We need the left-hand post of a vehicle's front bumper, 120 a year. It joins the bumper's top rail to a mounting under the frame. Datum: the rail's axis directly above the post; x outboard, y to the rear, z up.

- The top rail is a horizontal steel tube, 22 mm across, along x.
- A horizontal 20 mm tube meets the post from behind at z = −76 and ties it to the frame.
- The end of the bumper's outer hoop, a 22 mm tube, meets it at (−1.4, 36.4, −152.8).
- The lower mounting is an upright steel sleeve, 22 mm across, at (−48, 152), from z = −183.5 to −161.

A housing fills the space inboard of x = −26 and behind y = 29, from z = −154 to −28. The vehicle's floor is at z = −161.

When the vehicle pushes against a wall, the post takes 1.1 kN rearward at the rail. Stones and weather will attack the finish.

Every neighbour is steel tube, so I bend one length of 22 × 2 mm S235 tube and weld it in.

The 1.1 kN acts 76 mm above the tie tube and bends the post with 84 N m. The tube's section modulus is 577 mm³, so it sees 145 MPa against a yield of 235.

The post drops straight to z = −95, which gives the tie tube a straight wall to meet. It then slants down and back past the hoop's joint and turns inboard to the sleeve. That keeps it outside the housing, with the top of its last run level with the floor. The weld on top of the sleeve joint is ground flush, so that the sleeve seats on the floor. Both bends have a 36 mm radius, so one bending tool does them, and 51 mm of straight tube remains between them for the clamp.

Each end is notched with a 22.5 mm round cut to sit on its 22 mm neighbour. The notches are set 0.2 mm shallow, which leaves a gap of only 0.05 mm at their root for welding. It is coated with the finished bumper.

The model, in build123d:

```python
"""Left upright. The origin is in the middle of the top rail, 248 mm inboard of the brief's datum; the axes point the same ways."""

from build123d import *

TUBE_D, TUBE_WALL, TUBE_BEND = 22, 2, 36
UPRIGHT = [(248, 0, -2), (248, 0, -108), (246, 52, -172), (200, 152, -172)]
NOTCH_PLAY, NOTCH_SHIFT, NOTCH_BACK = 0.5, 0.2, 4  # a notch is cut a little shallow, which leaves a gap of 0.05 at its root
CUT = Mode.SUBTRACT


def pipe(points, diameter):
    with BuildLine() as path:
        FilletPolyline(*points, radius=TUBE_BEND) if len(points) > 2 else Line(*points)
    with BuildPart() as p:
        with BuildSketch(Plane(points[0], z_dir=Vector(points[1]) - Vector(points[0]))):
            Circle(diameter / 2)
            Circle(diameter / 2 - TUBE_WALL, mode=CUT)
        sweep(path=path.wire())
    return p.part


def held_back(points, first, last):
    """The centre line, with its ends short of the axes of the tubes that they are notched to."""
    spots = [Vector(p) for p in points]
    return [spots[0] + (spots[1] - spots[0]).normalized() * first, *spots[1:-1], spots[-1] + (spots[-2] - spots[-1]).normalized() * last]


def handed(points, side):
    return [(side * x, y, z) for x, y, z in points]


def notch(places):
    with Locations(*[Plane(at, z_dir=way) for at, way in places]):
        Cylinder((TUBE_D + NOTCH_PLAY) / 2, 44, mode=CUT)


def upright_line(side):
    return held_back(handed(UPRIGHT, side), NOTCH_BACK + UPRIGHT[0][2], NOTCH_BACK)


def upright_notches(side):
    return [(Vector(side * UPRIGHT[0][0], 0, NOTCH_SHIFT), Vector(1, 0, 0)), (held_back(handed(UPRIGHT, side), 0, -NOTCH_SHIFT)[-1], Vector(0, 0, 1))]


line = upright_line(1)
diameter = TUBE_D
notches = upright_notches(1)

with BuildPart() as p:
    add(pipe(line, diameter))
    notch(notches)

result = p.part
```
